Side cover of a surveying instrument, closing one upright of its cast yoke.

- Datum: the yoke's flat side face, and the telescope's axis where it crosses it.
- Outline of the face: from 53 mm above the axis to 138.5 mm below; 52 mm wide at the top, 67 mm at the foot, with a round bulge of 45.3 mm radius about the axis. The opening lies inside a rim 3.8 mm wide, 5.5 mm at the top.
- Six M2.5 threads: ±21 mm at +45, ±26.5 at -43.5, ±27 at -131.
- Foam gasket on the face, 1.5 mm thick and 2.8 mm wide; to be held at 1 mm, where it presses 30 kPa. It also covers the 7 mm boss of each thread, with a 4.4 mm hole round the screw.
- Cables stand up to 10 mm out of the face. The cover may stand out 25 mm.
- Waterproof speaker, 20 mm, at -120, glued in so that it closes its opening. Type plate, 28 x 9.5 mm, at -100.5.
- A finger must reach a 14 mm button on the yoke's edge, 37 mm to the left as seen from outside, at -89.
- The axis height must be marked for a tape.
- IP65, sun, -20 to 50 °C; 3,000 a year.

This is a curved shell with bosses, a grille and a speaker seat, so it is moulded, in ASA for the sun. Walls are 2.2 mm, with inside corners rounded by 1.1 mm.

The gasket decides the fixing. Round each screw a hard foot, 4.4 mm across and 1 mm high, stops on the yoke. The foam is then squeezed by a third however hard the screw is turned. The shell's edge squeezes 2.1 mm of its width; with the screw bosses that is about 1300 mm², which pushes back with about 40 N in all, some 7 N a screw.

The crown stands about 20 mm out, which clears the cables. The screw heads sit in wells, 12 mm out from the yoke's face at the corners and 6 mm at the middle pair, so the screws stay short.

The speaker's seat lies behind eight slots, 0.8 mm wide. Beside the button the shell is scooped by a sphere of 24 mm radius, and a shallow groove leads the finger in. The type plate has a flat recess, and two lines with a dot mark the axis.

The model, in build123d:

```python
"""Near cover: side -1 in the functions below. What they hold for side 1, with its battery, is for the opposite cover and is not built here.

Seen from outside, x runs to the right and z up; the cover stands out toward -y. The telescope's axis crosses the yoke's face at (0, -64, 218).
"""

from math import atan2, cos, degrees, radians, sin, tan
from build123d import *

FOAM = 1
WALL = 2.2  # mouldings
INSIDE_R = WALL / 2  # where two of their walls meet
AXIS_Z = 218
YOKE_Z = 79.5
YOKE_TOP = 271
YOKE_Y = 64
STANDARD_X, STANDARD_TOP_X, STANDARD_KNEE = 33.5, 26, 195
BULGE_R = 45.3
BUTTON_Z = 129
COVER_Y, COVER_FACE, COVER_SLOPE = YOKE_Y + FOAM, 85, 3.4
STOP_D, COVER_BOSS_D = 4.4, 7
NEAR_CROWN = ((79, YOKE_TOP), (85.3, 215), (83, YOKE_Z))
FAR_CROWN = ((79, YOKE_TOP), (84, 225), (84, YOKE_Z))
NEAR_SCREWS = ((21, 263, 76, 16), (26.5, 174.5, 70, 10), (27, 87, 76, 16))
FAR_SCREWS = ((21, 263, 76, 16), (26.5, 200, 70, 10), (27, 87, 76, 16))
CORNER_CORES = [(s * x, z) for x, z in ((22.4, 267.2), (29.5, 83.3)) for s in (1, -1)]  # pins that lighten the corner bosses
EAR_Y, EAR_BLEND, SCOOP, SCOOP_R = 72.5, 2, (-41, -93.5, BUTTON_Z), 24
GROOVE_R, GROOVE_DEPTH, GROOVE_FLARE = 12, 1, 14  # leads a finger from the scoop to the measuring button
GRILLE_Z, GRILLE_D, GRILLE_SLOTS, GRILLE_PITCH = 98, 17.5, 8, 2.25
LABEL_Z = 117.5
LABEL = (28, 9.5)
SPEAKER_D, SPEAKER_Y = 20, 79.5
LATCH_Z, LATCH_W = 159.5, 19
BATTERY = (38, 70.5, 20.5)
BATTERY_Z = LATCH_Z
BATTERY_Y = 60.5
BATTERY_KEY = (4, 2.5, 11)
CONTACTS, CONTACT_Z = (12, 6, 6), BATTERY_Z - 29
DOOR = (45, 77.5)
DOOR_Y = 75
GRIP = (20, 97)
LATCH_X = 28.9
LATCH_T = 1.2
CATCH_Y = 69.3
LATCH_FLOOR = 66.8
LATCH_MOUTH = 14


def beside(y):
    """The plane of (x, z) at y."""
    return Plane.XZ.offset(-y)


def across(x):
    """The plane of (y, z) at x."""
    return Plane.YZ.offset(x)


def slope(length, angle):
    return length * tan(radians(angle))


def mirrored(half):
    return [*half, *((-u, *rest) for u, *rest in reversed(half) if u)]


def path(corners):
    """Lines (a, b) and arcs (a, middle, b) round corners (u, v), (u, v, radius) or (u, v, -chamfer)."""
    points, eased = [Vector(*c[:2]) for c in corners], []
    for k, (p, corner) in enumerate(zip(points, corners)):
        size = corner[2] if len(corner) > 2 else 0
        a, b = (points[k - 1] - p).normalized(), (points[(k + 1) % len(points)] - p).normalized()
        half = radians(a.get_angle(b)) / 2
        if size > 0:
            eased.append((p + a * (size / tan(half)), p + (a + b).normalized() * (size / sin(half) - size), p + b * (size / tan(half))))
        else:
            eased.append((p - a * size, p - b * size))
    runs = [run for here, then in zip(eased, eased[1:] + eased[:1]) for run in (here, (here[-1], then[0]))]
    return [run for run in runs if (run[-1] - run[0]).length > 1e-6]


def outline(corners, plane=Plane.XY):
    edges = [Edge.make_line(*run) if len(run) == 2 else Edge.make_three_point_arc(*run) for run in path(corners)]
    return plane * Face(Wire(edges))


def frame(u0, u1, v0, v1, r, plane=Plane.XY, inset=0):
    u0, u1, v0, v1 = u0 + inset, u1 - inset, v0 + inset, v1 - inset
    return outline([(u, v, r and max(r - inset, 0.3)) for u, v in ((u0, v0), (u1, v0), (u1, v1), (u0, v1))], plane)


def oblong(size, r, plane=Plane.XY, inset=0, at=(0, 0)):
    return frame(at[0] - size[0] / 2, at[0] + size[0] / 2, at[1] - size[1] / 2, at[1] + size[1] / 2, r, plane, inset)


def section(profile):
    """The half section (r, z) of a round piece."""
    return outline(profile, Plane.XZ)


def ring(bore, d, z0, z1):
    return section([(bore / 2, z0), (d / 2, z0), (d / 2, z1), (bore / 2, z1)])


def tapered(first, last):
    """The drafted solid between two like outlines; its flanks are true planes and cones wherever they can be."""
    flanks = []
    for a, b in zip(first.edges(), last.edges()):
        normal = first.normal_at()
        if a.geom_type == GeomType.LINE and ((a @ 1 - a @ 0).normalized() - (b @ 1 - b @ 0).normalized()).length < 1e-9:
            flanks.append(Face(Wire.make_polygon([a @ 0, a @ 1, b @ 1, b @ 0])))
        elif a.geom_type == GeomType.CIRCLE and (b.arc_center - a.arc_center).cross(normal).length < 1e-7 and (a % 0 - b % 0).length < 1e-9:
            flanks.append(Face.revolve(Edge.make_line(a @ 0, b @ 0), degrees(a.length / a.radius), Axis(a.arc_center, (a @ 0 - a.arc_center).cross(a % 0))))
        else:
            flanks.append(Face.make_surface_from_curves(a, b))
    return Solid(Shell([first, last, *flanks]))


def rounded(solid, way, r=INSIDE_R):
    """A pocket or boss, rounded all round its end that lies along way."""
    return solid.fillet(r, max(solid.faces(), key=lambda face: face.center().dot(Vector(way))).edges())


def post(at, way, d, length, draft=1.0):
    """A boss or cored hole, d across at its tip, that widens along way."""
    plane = Plane(at, z_dir=way)
    return Solid.make_cone(d / 2, d / 2 + slope(length, draft), length, plane) if draft else Solid.make_cylinder(d / 2, length, plane)


def block(x0, x1, y0, y1, z0, z1):
    return Solid.make_box(abs(x1 - x0), abs(y1 - y0), abs(z1 - z0), Plane((min(x0, x1), min(y0, y1), min(z0, z1))))


FAR = (0, 1, 0)
NEAR = (0, -1, 0)
SEATS = [Pos(0, 0, AXIS_Z) * Rot(90, 0, 0), Pos(0, 0, AXIS_Z) * Rot(-90, 0, 0)]


def standard_corners(side=0, top=0, bottom=0, radius=0):
    """The outline of a standard and its cover, set in at the sides, the top and the bottom."""
    lean = degrees(atan2(STANDARD_X - STANDARD_TOP_X, YOKE_TOP - STANDARD_KNEE))
    return mirrored([(STANDARD_X - side, YOKE_Z + bottom, max(3 - bottom, 1.5)), (STANDARD_X - side, STANDARD_KNEE - slope(side, lean / 2), 700 - side),
                     (STANDARD_TOP_X - side / cos(radians(lean)) + slope(top, lean), YOKE_TOP - top, radius)])


def boss_outline(x, z, d, plane=Plane.XY):
    """Of a boss that is tied to the nearest front or rear wall, and in a corner to both walls."""
    way, low, high = x / abs(x), z - d / 2 - 15 * (z < YOKE_Z + 12), z + d / 2 + 15 * (z > YOKE_TOP - 12)
    return outline([(x - way * d / 2, low, d / 2 - 0.05), (way * 40, low), (way * 40, high), (x - way * d / 2, high, d / 2 - 0.05)], plane)


def wall_boss(x, z, tip, root, d, draft=1):
    """Along y, d across at its tip."""
    return tapered(boss_outline(x, z, d, beside(tip)), boss_outline(x, z, d + 2 * slope(abs(tip - root), draft), beside(root)))


def cover_screws(rows):
    return [(s * x, z, seat, length) for x, z, seat, length in rows for s in (1, -1)]


def cover_body(side, wall=0):
    """The outside of a cover, or with wall its inside."""
    (top_y, top_z), (crest_y, crest_z), (low_y, low_z) = NEAR_CROWN if side < 0 else FAR_CROWN
    reach = COVER_FACE + 1
    rim = lambda y, lean, ends: outline(standard_corners(wall + lean, wall + ends, wall + ends, 0), beside(side * y))
    crown = [(60, low_z - 1), (low_y - 6, low_z - 1), (low_y - wall, low_z + 5 + 0.4 * wall, 6 - wall), (crest_y - wall, crest_z, 420), (top_y - wall, top_z), (60, top_z)]
    with BuildPart() as body:
        add(tapered(rim(COVER_Y, 0, 0), rim(reach, COVER_SLOPE, 0.4)))
        extrude(outline([(side * y, *rest) for y, *rest in crown], across(0)), 50, both=True, mode=Mode.INTERSECT)
        face_edges = [e for e in body.edges() if abs(e.center().Y) > top_y - wall - 1]
        sides, top = [e for e in face_edges if abs(e.center().X) > 5], [e for e in face_edges if e.center().Z > YOKE_TOP - wall - 1]
        fillet(sides + top, INSIDE_R) if wall else fillet(sides, 2.4)
        if side < 0:
            ear = [(0, COVER_Y), (BULGE_R - wall, COVER_Y), (BULGE_R - 1.2 - wall, EAR_Y - wall, max(3.2 - wall, INSIDE_R)), (0, EAR_Y - wall)]
            add(SEATS[0] * Solid.revolve(section(ear), 360, Axis.Z))
            if not wall:
                fillet([e for e in body.edges().filter_by(GeomType.LINE) if abs(e.center().Y + EAR_Y) < 0.01], EAR_BLEND)
            add(Pos(SCOOP) * Rot(90, 0, 0) * Solid.make_sphere(SCOOP_R + wall), mode=Mode.SUBTRACT)
            add(post((GROOVE_DEPTH - GROOVE_R - STANDARD_X, -YOKE_Y, BUTTON_Z), NEAR, 2 * (GROOVE_R + wall), COVER_FACE - YOKE_Y, GROOVE_FLARE), mode=Mode.SUBTRACT)
            if wall:
                fillet(body.faces().filter_by(GeomType.SPHERE).sort_by(SortBy.AREA)[-1].edges(), INSIDE_R)
    return body.part


def rooted(boss, y):
    """A boss that stands inward from the far cover's wall at y, with its root rounded, and a patch of that wall."""
    section = (boss & Face.make_rect(1000, 1000, beside(y))).face()
    joined = boss + Solid.extrude(Face(section.outer_wire().offset_2d(INSIDE_R + 0.2)), (0, 1, 0))
    wall = next(face for face in joined.faces() if abs(face.center().Y - y) < 1e-6 and face.inner_wires())
    return joined.fillet(INSIDE_R, wall.inner_wires()[0].edges())


def door_recess(wall=0):
    """The seat of the battery door, a finger's room at each end of the pack, and in each edge the well of a latch; with wall, their outside."""
    well = lambda size, r, y, at=0: tapered(*(oblong(size, r, beside(h), -wall - more, (at, BATTERY_Z)) for h, more in ((y, 0), (COVER_FACE, slope(COVER_FACE - y, 1)))))
    floor, inside = max(LATCH_FLOOR - wall, COVER_Y), LATCH_X - LATCH_T - 1.5
    seats = [well((DOOR[0] + 0.5, DOOR[1] + 0.5), 5, DOOR_Y - wall), well(GRIP, 6, DOOR_Y - wall)]
    bridge = well((2 * LATCH_X - 1, LATCH_W), 0, DOOR_Y - wall)
    if wall:
        return [*(rooted(seat, FAR_CROWN[1][0] - wall) for seat in seats), bridge, *(well((12, LATCH_W), 0, floor, s * (inside + 6)) for s in (1, -1))]
    return [*(rounded(seat, NEAR) for seat in seats), bridge] + [room for s in (1, -1) for room in (well((LATCH_X + 0.1 - inside, LATCH_W), 0, floor, s * (LATCH_X + 0.1 + inside) / 2), well((12, LATCH_MOUTH), 0, floor, s * (inside + 7)), catch_window(s))]


def catch_window(side):
    """Under the two cheeks that a latch's barb catches; it is open to the edge for a slide"""
    return tapered(*(frame(LATCH_FLOOR - more, CATCH_Y + more, BATTERY_Z - LATCH_W / 2 - more, BATTERY_Z + LATCH_W / 2 + more, 0, across(side * x)) for x, more in ((LATCH_X, 0), (LATCH_X + 6, 0.08))))


def battery_room():
    """The pack's pocket; a rib at its upper end lets the pack in one way only"""
    width, high, deep = BATTERY_KEY
    end = BATTERY_Z + BATTERY[1] / 2
    with BuildPart() as room:
        add(rounded(tapered(*(oblong(BATTERY[:2], 3, beside(y), inset, (0, BATTERY_Z)) for y, inset in ((BATTERY_Y, -0.2), (COVER_FACE, -0.6)))), NEAR))
        add(tapered(*(frame(-width / 2, width / 2, end - high, end + 3, 0, beside(y), inset) for y, inset in ((BATTERY_Y, 0.3), (BATTERY_Y + deep - 0.5, 0.5)))), mode=Mode.SUBTRACT)
        extrude(oblong(CONTACTS[:2], 0.5, beside(BATTERY_Y), at=(0, CONTACT_Z)), WALL, dir=NEAR)
    return room.part


def cover_stops(side):
    """The screws draw these feet onto the yoke, and so squeeze the gasket by a third."""
    return [Pos(x, side * YOKE_Y, z) * Rot(-90 * side, 0, 0) * tube(2.8, STOP_D, 0, FOAM) for x, z, *_ in cover_screws(NEAR_SCREWS if side < 0 else FAR_SCREWS)]


def cover_skin(side):
    """With all that is formed from outside: screw wells, and grille or battery pocket."""
    out = (0, side, 0)
    with BuildPart() as skin:
        add(cover_body(side))
        screws = cover_screws(NEAR_SCREWS if side < 0 else FAR_SCREWS)
        add([post((x, side * seat, z), out, 5.3, 20, 1) for x, z, seat, _ in screws], mode=Mode.SUBTRACT)
        add([post((x, side * COVER_Y, z), out, 2.8, seat - COVER_Y + 1, 0.6) for x, z, seat, _ in screws], mode=Mode.SUBTRACT)
        if side < 0:
            rows = [GRILLE_PITCH * (k - (GRILLE_SLOTS - 1) / 2) for k in range(GRILLE_SLOTS)]
            slots = [((GRILLE_D ** 2 - 4 * z ** 2) ** 0.5, z) for z in rows]
            add([tapered(*(oblong((length + more, 0.8 + more), 0.35, beside(-y), at=(0, GRILLE_Z + z)) for y, more in ((SPEAKER_Y, 0), (COVER_FACE, 0.14)))) for length, z in slots], mode=Mode.SUBTRACT)
            # seat of the type plate, and the mark to which the instrument's height is taped
            extrude(oblong(LABEL, 0.6, beside(-83.2), -0.2, (0, LABEL_Z)), 3, dir=NEAR, mode=Mode.SUBTRACT)
            add([block(s * 2.5, s * 17, -83.9, -87, AXIS_Z - 0.5, AXIS_Z + 0.5) for s in (1, -1)] + [post((0, -83.9, AXIS_Z), NEAR, 1.4, 3, 10)], mode=Mode.SUBTRACT)
        else:
            add([*door_recess(), battery_room()], mode=Mode.SUBTRACT)
    return skin.part


def battery_pocket_outside():
    return rounded(tapered(*(oblong(BATTERY[:2], 3, beside(y), inset, (0, BATTERY_Z)) for y, inset in ((BATTERY_Y - WALL, -2.2), (COVER_FACE, -2.7)))), NEAR, INSIDE_R + WALL)


def cover_room(side):
    out = (0, side, 0)
    with BuildPart() as room:
        add(cover_body(side, WALL))
        for tip, d in ((0, COVER_BOSS_D), (1, 8.2)):
            add([wall_boss(x, z, side * (seat - 2 if tip else COVER_Y), side * COVER_FACE, d) for x, z, seat, _ in cover_screws(NEAR_SCREWS if side < 0 else FAR_SCREWS)], mode=Mode.SUBTRACT)
        add([post((x, side * (COVER_Y + 10), z), (0, -side, 0), 2.6, 12, 1) for x, z in CORNER_CORES])
        if side < 0:
            add(post((0, -SPEAKER_Y, GRILLE_Z), out, SPEAKER_D + 3, 6, 2), mode=Mode.SUBTRACT)
            fillet(room.edges(Select.LAST).filter_by(GeomType.ELLIPSE), INSIDE_R)
            add(post((0, -SPEAKER_Y - 1.2, GRILLE_Z), FAR, GRILLE_D + 0.6, 2, 2))
        else:
            add([*door_recess(WALL), rooted(battery_pocket_outside(), DOOR_Y - WALL)], mode=Mode.SUBTRACT)
    return room.part


def tube(bore, d, z0, z1):
    with BuildPart() as part:
        revolve(ring(bore, d, z0, z1), Axis.Z)
    return part.part


with BuildPart() as cover:
    add(cover_skin(-1))
    add(cover_room(-1), mode=Mode.SUBTRACT)
    add(cover_stops(-1))

result = cover.part
```
